A hardened pinion in a hobby servo must turn on a fixed, ground steel pin of 1.995 mm without wearing it, and this part is the bearing between them. The pinion's bore is 3.0 mm and 6.3 mm long; below it another gear turns at a different speed, its end face 0.2 mm from the pinion's, and neither the pinion nor its teeth may rub there. The side load reaches about 180 N for seconds at stall and 60 N in steady work, at up to 270 rpm in grease, and 100,000 pieces are needed yearly.

Hardened steel on hardened steel needs a softer partner when the load is high and the speed low. Phosphor bronze is that partner, turned and reamed from bar in one holding so that bore and outside run true.

The bore is 2.01 mm, 0.015 mm over the pin. The outside is 3.025 mm, a press of 0.025 mm in the pinion. Pressing closes the bore a little, so a ball is pushed through afterwards to size it. About 0.5 mm of wall is left.

The length is 6.4 mm, 0.1 mm more than the pinion's bore. That proud end is the thrust face: it meets the gear below before the pinion can. At stall the pressure is about 180 / (2 x 6.2) = 14.5 MPa.

The leading end has a 0.2 mm chamfer outside to enter the pinion. The thrust end has one inside to find the pin.

The model, in FreeCAD:

```python
"""Pinion liner. The end that leads into the pinion is up; the thrust face is at z = 0."""

import FreeCAD as App
import Part
from FreeCAD import Vector

LEAD_IN, SMALL_LEAD_IN = 0.3, 0.2  # chamfers of bores, seats and ends; the small one where the rim is thin
PINION_3_L = 6.3
PIN_BORE = 2.01
LINER_SEAT, LINER_PRESS, LINER_PROUD = 3.0, 0.025, 0.1
LINER_L = PINION_3_L + LINER_PROUD


def mouth(d, lead=LEAD_IN):
    """The lead-in of a bore that runs from z = 0 along +Z."""
    return Part.makeCone(d / 2 + lead, d / 2, lead)


liner = Part.makeCylinder((LINER_SEAT + LINER_PRESS) / 2, LINER_L)
top_edges = [e for e in liner.Edges if e.CenterOfMass.z > LINER_L - 0.01]
liner = liner.makeChamfer(SMALL_LEAD_IN, top_edges)
liner = liner.cut(Part.makeCylinder(PIN_BORE / 2, LINER_L))
liner = liner.cut(mouth(PIN_BORE, SMALL_LEAD_IN))

result = liner
Part.show(result)
```
